Metal chips land on the rails of our robot track and would be driven into the guide blocks' seals. Put something ahead of the blocks that pushes the coarse ones off.

It mounts on the end face of the carriage plate, where two M6 threads sit 50 mm apart at mid-thickness of the 40 mm plate. Measured down from them, the rail's top is at 40 mm and its bed at 78. The rail is 45 mm wide. Beside one rail, a rib stands 4 mm above the bed. The guide block behind is 86 mm wide.

The carriage runs at 1.26 m/s. At one end of the travel your part passes about 45 mm beyond the rail's end, and must come back on without help. Four per track, 1,600 a year.

Running off the rail settles the type. A rubber lip that touches the rail would catch on its end each time it came back. I use a rigid plate with a notch that clears the rail by 1 mm on top and at both sides. It stops chips thicker than that and leaves fine dust to the blocks' own seals.

The plate is 3 mm DC01, laser-cut flat, tumbled and powder coated. It is 86 mm wide, so it shields the whole block.

Its legs end 70 mm below the screws. That is 8 mm above the bed and 4 above the rib, so one shape fits both rails. The 6.6 mm holes give the M6 screws some play, and the fitter centres the notch on the rail before tightening them.

The model, in build123d:

```python
"""Rail scraper."""

import math
from functools import cache
from typing import NamedTuple
from build123d import *

def level(z, way=1, x=0, y=0):
    """A face square to z that looks up (1) or down (-1)."""
    return Plane((x, y, z), (1, 0, 0), (0, 0, way))


def corners(x, y):
    return (x, y), (-x, y), (-x, -y), (x, -y)


class Thread(NamedTuple):
    pitch: float
    drill: float
    clearance: float
    head: float
    counterbore: float
    key: float


METRIC = {3: Thread(0.5, 2.5, 3.4, 5.5, 6.5, 2.5), 4: Thread(0.7, 3.3, 4.5, 7, 8, 3), 5: Thread(0.8, 4.2, 5.5, 8.5, 10, 4),
          6: Thread(1, 5, 6.6, 10, 11, 5), 8: Thread(1.25, 6.8, 9, 13, 15, 6), 10: Thread(1.5, 8.5, 11, 16, 18, 8),
          12: Thread(1.75, 10.2, 13.5, 18, 20, 10), 16: Thread(2, 14, 17.5, 24, 26, 14), 20: Thread(2.5, 17.5, 22, 30, 33, 17)}  # ISO 4762 screws, ISO 273 holes


class Holes(NamedTuple):
    """Like holes in one face. kind: "tap" (blind), "tap through", "clear", "flat" (flat-bottomed), "ream" or "pin" (reamed blind);
    sink: the counterbore's depth; run: how deep the core drill goes, where a passage lies behind the thread."""
    face: Plane
    points: tuple
    size: float
    depth: float
    kind: str
    sink: float = 0
    run: float = 0


class Bolts(NamedTuple):
    """A pattern of like screws."""
    size: int
    length: float
    points: tuple

    def clear(self, face, grip, sink=0):
        return Holes(face, self.points, self.size, grip, "clear", sink)

    def tapped(self, face, grip):
        """Blind holes for these screws after they have passed through grip."""
        return Holes(face, self.points, self.size, math.ceil(self.length - grip + 2 * METRIC[self.size].pitch), "tap")

    def tapped_through(self, face, wall):
        return Holes(face, self.points, self.size, wall, "tap through")


class Seat(NamedTuple):
    """A milled face or bore: d across, from its floor up by height. core: what is open before the cut; lead: the mouth's chamfer;
    straight: half the straight sides in x and y, if it is a rounded rectangle; island: a spigot that stays."""
    floor: Plane
    d: float
    height: float
    core: float = 0
    lead: float = 0
    straight: tuple = (0, 0)
    island: float = 0


class Rim(NamedTuple):
    """An outside edge of a face that the mill breaks by width: d across; straight: as for a Seat; half: only round the +y side, and down both straight sides."""
    face: Plane
    d: float
    width: float
    straight: tuple = (0, 0)
    half: bool = False


class Leg(NamedTuple):
    """A flat of a bent sheet: corners (x, y[, radius]), holes (x, y, d), and flanges (from, to, angle, Leg) on edges that run anticlockwise.
    A flange's x runs along its edge and its y back to the bend, so its corners have y <= 0."""
    outline: tuple
    holes: tuple = ()
    flanges: tuple = ()


class Sheet(NamedTuple):
    thickness: float
    radius: float
    base: Leg


DECK = 540
RIM_RUN_OUT = 0.8  # the chamfer mill's point runs so far outside the edge that it breaks
SLEEPER = (920, 150, 15)
FLOOR_PAD, PAD_GAP = (100, 140, 10), 3
BEAM = (100, 400)
RAIL_BED, BED_STOCK = (130, 20), 4  # milled off after welding; a rib stays between rail and rack as the shoulder of both
RAIL = (45, 38)
BLOCK = (86, 140, 50)
CARRIAGE_PLATE = 40
CARRIAGE_SEAT = 2  # depth of the milled seats for blocks, base and gearbox
SLEEPER_Z = FLOOR_PAD[2] + PAD_GAP
SLEEPER_TOP = SLEEPER_Z + SLEEPER[2]
BEAM_TOP = SLEEPER_TOP + BEAM[1]
BED_TOP = BEAM_TOP + RAIL_BED[1] - BED_STOCK


def polygon(points):
    """A face through corners (x, y) or (x, y, radius)."""
    face = Face(Wire.make_polygon([p[:2] for p in points]))
    for x, y, radius in (p for p in points if len(p) > 2):
        face = face.fillet_2d(radius, [face.vertices().sort_by_distance((x, y, 0))[0]])
    return face


def slab(face, outline, start, stop):
    """An outline drawn on the face, from start to stop above it."""
    return Solid.extrude(face.offset(start) * outline, face.z_dir * (stop - start))


def wrap(circles, grow=0):
    """The face inside a band that runs anticlockwise round circles (x, y, radius); it passes inside those with a negative radius."""
    circles = [(Vector(x, y), r + grow) for x, y, r in circles]
    normals = []
    for (a, ra), (b, rb) in zip(circles, circles[1:] + circles[:1]):
        normals.append((b - a).normalized().rotate(Axis.Z, -math.degrees(math.acos((ra - rb) / (b - a).length))))
    edges = []
    for k, (centre, r) in enumerate(circles):
        after, r_after = circles[(k + 1) % len(circles)]
        edges.append(Edge.make_tangent_arc(centre + normals[k - 1] * r, normals[k - 1].rotate(Axis.Z, 90), centre + normals[k] * r))
        edges.append(Edge.make_line(centre + normals[k] * r, after + normals[k] * r_after))
    return Face(Wire(edges))


def drafted(face, circles, start, stop, grow_start=0, grow_stop=0):
    """A wrapped outline from start to stop above the face, grown by so much at each end."""
    return Solid.make_loft([face.offset(z) * wrap(circles, grow).outer_wire() for z, grow in ((start, grow_start), (stop, grow_stop))], ruled=True)


def spun(points, face=Plane.XY):
    """A section (radius, z[, corner radius]) revolved about the face's axis."""
    return face * Solid.revolve(Plane.XZ * polygon(points), 360, Axis.Z)


def hole_cutters(holes):
    """The room that drill, tap and counterbore leave."""
    size, depth = holes.size, holes.depth
    if holes.kind == "tap":
        core, run = METRIC[size].drill / 2, holes.run or depth + 2 * METRIC[size].pitch
        section = [(size / 2, 0), (size / 2, -depth), (core, -depth), (core, -run), (0, -run - core * math.tan(math.radians(20)))]
    elif holes.kind == "pin":
        section = [(size / 2, 0), (size / 2, -depth), (0, -depth - size / 2 * math.tan(math.radians(20)))]
    elif holes.kind == "clear":
        r, sunk = METRIC[size].clearance / 2, METRIC[size].counterbore / 2
        section = ([(sunk, 0), (sunk, -holes.sink), (r, -holes.sink)] if holes.sink else [(r, 0)]) + [(r, -depth), (0, -depth)]
    else:
        section = [(size / 2, 0), (size / 2, -depth), (0, -depth)]
    cutter = spun([(0, 0), *section])
    return [holes.face.location * Pos(x, y) * cutter for x, y in holes.points]


def seat_cutter(seat):
    r, h, lead = seat.d / 2, seat.height, seat.lead
    if any(seat.straight):
        return slab(seat.floor, wrap([(x, y, r) for x, y in dict.fromkeys(corners(*seat.straight))]), 0, h)
    mouth = [(r, h - lead), (r + lead, h)] if lead else [(r, h)]
    return spun([(seat.island / 2, 0), (r, 0), *mouth, (seat.island / 2, h)], seat.floor)


def rim_cutter(rim):
    r, depth, (x, y) = rim.d / 2 + RIM_RUN_OUT, rim.width + RIM_RUN_OUT, rim.straight
    if any(rim.straight):
        circles = [(u, v, r) for u, v in corners(x, y)]
        ring = slab(rim.face, wrap(circles, depth), -depth, 0).cut(drafted(rim.face, circles, -depth, 0, 0, -depth))
    else:
        ring = spun(((r - depth, 0), (r, -depth), (r + depth, 0)), rim.face)
    return ring.split(Plane(rim.face.origin - rim.face.y_dir * y, z_dir=rim.face.y_dir)) if rim.half else ring


def machine(features):
    """Cuts seats, rims and holes from the piece that is being built."""
    for seat in (f for f in features if isinstance(f, Seat)):
        add(seat_cutter(seat), mode=Mode.SUBTRACT)
    for rim in (f for f in features if isinstance(f, Rim)):
        add(rim_cutter(rim), mode=Mode.SUBTRACT)
    cutters = [cutter for f in features if isinstance(f, Holes) for cutter in hole_cutters(f)]
    if cutters:
        add(cutters, mode=Mode.SUBTRACT)


def leg_face(leg):
    return Face(polygon(leg.outline).outer_wire(), [Wire.make_circle(d / 2, level(0, 1, x, y)) for x, y, d in leg.holes])


def edge_frame(start, stop):
    return Pos(*start) * Rot(0, 0, math.degrees(math.atan2(stop[1] - start[1], stop[0] - start[0])))


def sheet_solids(sheet, leg, place):
    """The flats and bends of a leg and of all flanges on it."""
    t = sheet.thickness
    solids = [place * slab(Plane.XY, leg_face(leg), 0, t)]
    for start, stop, angle, flange in leg.flanges:
        edge, axis_z = place * edge_frame(start, stop), t + sheet.radius if angle > 0 else -sheet.radius
        section = Plane.XZ * polygon(((0, 0), (math.dist(start, stop), 0), (math.dist(start, stop), t), (0, t)))
        solids.append(edge * Solid.revolve(section, abs(angle), Axis((0, 0, axis_z), (-math.copysign(1, angle), 0, 0))))
        solids += sheet_solids(sheet, flange, edge * Pos(0, 0, axis_z) * Rot(-angle, 0, 0) * Pos(0, 0, -axis_z))
    return solids


def folded(sheet, features=()):
    with BuildPart() as part:
        for solid in sheet_solids(sheet, sheet.base, Location()):
            add(solid)
        machine(features)
    return part.part


def cut_holes(bolts, x=0, y=0):
    return tuple((x + u, y + v, METRIC[bolts.size].clearance) for u, v in bolts.points)


SEAT_GRIP = CARRIAGE_PLATE - 2 * CARRIAGE_SEAT
SCRAPER_BOLTS, SCRAPER_DROP, SCRAPER_PLAY = Bolts(6, 12, ((-25, 0), (25, 0))), 70, 1
SCRAPER_SIDE = ((RAIL[0] / 2 + SCRAPER_PLAY, BED_TOP + RAIL[1] + SCRAPER_PLAY - DECK + SEAT_GRIP / 2), (RAIL[0] / 2 + SCRAPER_PLAY, -SCRAPER_DROP), (BLOCK[0] / 2, -SCRAPER_DROP, 4), (BLOCK[0] / 2, 15, 4))
RAIL_SCRAPER = Sheet(3, 0, Leg((*SCRAPER_SIDE, *((-x, *rest) for x, *rest in reversed(SCRAPER_SIDE))), cut_holes(SCRAPER_BOLTS)))


@cache
def make_rail_scraper():
    return folded(RAIL_SCRAPER)


result = make_rail_scraper()
```
